Two refrigerant pipes run side by side along the back of a wall air conditioner. They must not rattle, or shift when the fitter bends the pipes beyond them. Design the piece that holds both; there are two in each unit, so 600,000 a year.

The datum is the end face of a 7 mm boss on the chassis, which points at the wall and has a 2.8 mm pilot hole. The pipes run level. Their centres lie 8.5 mm from that face on the room side, one 16 mm and one 40 mm below the hole. With their soft foam sleeves they measure 19.6 mm (upper) and 16.4 mm (lower) across. The wall plate is 8.7 mm behind the boss face.

The pipes are already in place when this piece goes on, and it can only come from below. The sleeves must stay whole, since the pipes run cold.

Coming from below, the piece has to be a hook that is open at the top. I mould it in HIPS, 3 mm thick and 16 mm wide, so that it presses on the sleeves over a broad band and doesn't cut them.

Its inside is 16.9 mm wide at the upper pipe and 13.7 mm at the lower one. Each sleeve is thus squeezed by about 1.3 mm a side, which holds the pipe and leaves most of the foam's thickness. Bends of 8 mm radius follow the sleeves.

The wall-side leg runs up past the boss and has a 4 mm hole for one tapping screw, driven from behind. Leg and screw head together take about 6 mm of the 8.7 mm there. The mould parts through the middle of the hook's width, and only the screw hole needs a pin slide.

The part in FreeCAD (millimetres):

```python
"""Pipe clamp. A hook that squeezes the foam of both pipe tails.

The boss face is at y = -9.54, with the wall toward +y and z up; the screw hole's axis is at x = 0, z = 62.
"""

import math
import FreeCAD as App
import Part
from FreeCAD import Vector

DRAFT = 0.6
CLEAR = 4
PIPE_CLAMPS, PIPE_CLAMP_W, PIPE_CLAMP_T, PIPE_GRIP = [(50, 62), (210, 62)], 16, 3, 1.3
CHASE_Y = -18
LIQUID = dict(d=6.35, end=(-90, CHASE_Y, 22))
GAS = dict(d=9.52, end=(-20, CHASE_Y, 46))
TAIL_FOAM = 5
BEND_R = 8

PIPE_CLAMP_Y = CHASE_Y + GAS["d"] / 2 + TAIL_FOAM - PIPE_GRIP

gas, liquid = [line["d"] / 2 + TAIL_FOAM - PIPE_GRIP + PIPE_CLAMP_T / 2 for line in (GAS, LIQUID)]
screw, high, low = PIPE_CLAMPS[0][1], GAS["end"][2], LIQUID["end"][2]
half = [(gas, high - 5), (liquid, high - 13), (liquid, low - liquid)]
path = [
    (CHASE_Y + gas, screw + 6),
    *((CHASE_Y + y, z) for y, z in half),
    *((CHASE_Y - y, z) for y, z in half[::-1]),
    (CHASE_Y - gas, high + 8),
]


def draw_side(x, points, inset):
    """Draw the strap's edge to the right of its middle line, with rounded bends."""
    points = [Vector(x, y, z) for y, z in points]
    steps = [(b - a).normalize() for a, b in zip(points, points[1:])]
    outs = [Vector(0, s.z, -s.y) * (PIPE_CLAMP_T / 2 - inset) for s in steps]
    start = points[0] + steps[0] * inset + outs[0]
    end = points[-1] - steps[-1] * inset + outs[-1]
    edges = []
    last = start
    for i, corner in enumerate(points[1:-1]):
        turn = steps[i].getAngle(steps[i + 1]) / 2
        reach = BEND_R * math.tan(turn)
        a = corner - steps[i] * reach + outs[i]
        b = corner + steps[i + 1] * reach + outs[i + 1]
        inward = (steps[i + 1] - steps[i]).normalize()
        center = corner + inward * (BEND_R / math.cos(turn))
        middle = center - inward * (a - center).Length
        edges += [Part.LineSegment(last, a).toShape(), Part.Arc(a, middle, b).toShape()]
        last = b
    edges.append(Part.LineSegment(last, end).toShape())
    return edges, start, end


def outline(x):
    """The strap's section at x, narrower by the draft away from the middle."""
    inset = abs(x) * math.tan(math.radians(DRAFT))
    right, right_start, right_end = draw_side(x, path, inset)
    left, left_start, left_end = draw_side(x, path[::-1], inset)
    tip = Part.LineSegment(right_end, left_start).toShape()
    top = Part.LineSegment(left_end, right_start).toShape()
    return Part.Wire([*right, tip, *left, top])


strap = Part.makeLoft([outline(x) for x in (-PIPE_CLAMP_W / 2, 0, PIPE_CLAMP_W / 2)], True, True)

screw_hole = Part.makeCylinder(
    CLEAR / 2,
    4 * PIPE_CLAMP_T,
    Vector(0, PIPE_CLAMP_Y - 2 * PIPE_CLAMP_T, screw),
    Vector(0, 1, 0),
)

result = strap.cut(screw_hole)
Part.show(result)
```
